This small slide switches the pilot air of a diaphragm pump. Two pins, one from each side, push it to and fro on a flat steel plate. Datum: the plate's face, at the slide's centre.

- Plate ports: three, 4 mm across, 8 mm apart along the travel. At each end of an 8 mm travel, the slide joins the middle port to one outer port and uncovers the other.
- Pins: axis 6.5 mm above the plate. Each ends in a knob 6.4 mm across, from 12.1 to 14.6 mm off centre, then a neck 4 mm across and 2.7 mm long. The slide goes on from above, by thumb, after the pins are in.
- Pocket walls 20.95 mm each side of mid-travel end the movement; screw heads stand 6.3 mm from the centreline.
- A vented pin pulls outward with 26 N, up to 400 times a minute.
- Surrounded by unoiled air at up to 8 bar.
- One per pump, 5,000 a year.

Acetal slides dry on steel and springs enough for a snap fit, and injection moulding gives the whole shape at once. Two side slides in the mould form the claws.

A hollow 12 mm long and 4.6 wide spans exactly two ports. The foot is 20 mm long, so at either end of travel it just uncovers the third. Air pressure holds it down on the plate.

At each end a pair of claws hangs over the pin's neck. Barbs of 0.3 mm a side snap past it, and the slot stays open above the neck, so the block rests on the plate and not on the pins. The claws take the 26 N pull at every reversal, so their roots have a 1.2 mm radius; a sharp root would start a crack.

The block is 33.9 mm long and meets the pocket walls after 4 mm each way. It is cored from the top, to keep the walls thin and the sliding face free of sink.

CAD program (FreeCAD, mm):

```python
"""Pilot block. z = 0 is its sliding face."""

import math
import FreeCAD as App
import Part
from FreeCAD import Vector

DRAFT, CORE_DRAFT = 1.5, 1
CORE_LEAN = math.tan(math.radians(CORE_DRAFT))
GRAVITY_STOCK = 1.5
DECK_Z = 60.5
PIN_Z = 34.5
SLIDE_Z = 28
PILOT_POCKET_X = 21.5
PILOT_PORT = 4
PILOT_PITCH = 8
PIN_NECK = 4
PIN_KNOB_X = 12.1
PIN_KNOB_T = 2.5
PILOT_SHIFT = PILOT_PITCH / 2
BARB = 0.3
CLAW_ROOT = 1.2  # radius at the roots of the pilot block's claws, which the pins pull on at every stroke


def both_sides(corners):
    return corners + [(-u, v) for u, v in corners[::-1]]


def prism(points, way):
    return Part.Face(Part.makePolygon(points + points[:1])).extrude(way)


def round_roots(solid, way):
    """Fillet the edges that run along way at the height of the claw roots."""
    roots = [
        e
        for e in solid.Edges
        if abs(e.CenterOfMass.z - (top - 2.5)) < 0.01
        and e.tangentAt(e.FirstParameter).cross(way).Length < 1e-6
    ]
    return solid.makeFillet(CLAW_ROOT, roots)


def rounded_rect(length, width, radius, z):
    u, v = length / 2 - radius, width / 2 - radius
    arcs = [
        Part.makeCircle(radius, Vector(x, y, z), Vector(0, 0, 1), start, start + 90)
        for x, y, start in ((u, v, 0), (-u, v, 90), (-u, -v, 180), (u, -v, 270))
    ]
    edges = []
    for arc, following in zip(arcs, arcs[1:] + arcs[:1]):
        edges.append(arc)
        edges.append(
            Part.makeLine(arc.valueAt(arc.LastParameter), following.valueAt(following.FirstParameter))
        )
    return Part.Wire(edges)


def drafted_pocket(length, width, radius, z, end_z, draft):
    """Rounded rectangle at z that narrows towards end_z."""
    inset = abs(end_z - z) * math.tan(math.radians(draft))
    mouth = rounded_rect(length, width, radius, z)
    floor = rounded_rect(length - 2 * inset, width - 2 * inset, radius - inset, end_z)
    return Part.makeLoft([mouth, floor], True, True)


axis, body, top = PIN_Z - SLIDE_Z, PIN_KNOB_X, 14
fork, half = PIN_KNOB_X + PIN_KNOB_T + 0.2, PILOT_POCKET_X - (DECK_Z + GRAVITY_STOCK - SLIDE_Z - 2.5) * CORE_LEAN - PILOT_SHIFT
foot, neck = (3 * PILOT_PITCH - PILOT_PORT) / 2, PIN_NECK / 2
side = [(foot, 0), (foot, 2.5), (body - 0.2, 2.5), (body, top - 2.5), (fork, top - 2.5), (fork + 0.2, 2.5), (half, 2.5), (half, top)]
across = Vector(0, 10, 0)
pilot = round_roots(prism([Vector(u, -5, v) for u, v in both_sides(side)], across), across)
pilot = pilot.common(
    prism([Vector(-half, u, v) for u, v in both_sides([(4.75, 0), (5, top)])], Vector(2 * half, 0, 0))
)

hollow = drafted_pocket(PILOT_PITCH + PILOT_PORT, PILOT_PORT + 0.6, 2, 0, 3, DRAFT)
pilot = pilot.cut(hollow)

coring = drafted_pocket(2 * body - 4.5, 5.5, 1, top, 5.5, CORE_DRAFT)
pilot = pilot.cut(coring)

claw = both_sides([(neck + 0.6, 2.5), (neck - BARB, axis - 2), (neck - BARB, axis - 1.35), (neck + 0.2, axis - 1.35), (neck + 0.2, top - 2.5)])
depth = Vector(half - fork + CLAW_ROOT, 0, 0)
for x in (fork - CLAW_ROOT, -half):
    pilot = pilot.cut(round_roots(prism([Vector(x, u, v) for u, v in claw], depth), depth))

result = pilot.removeSplitter()
Part.show(result)
```
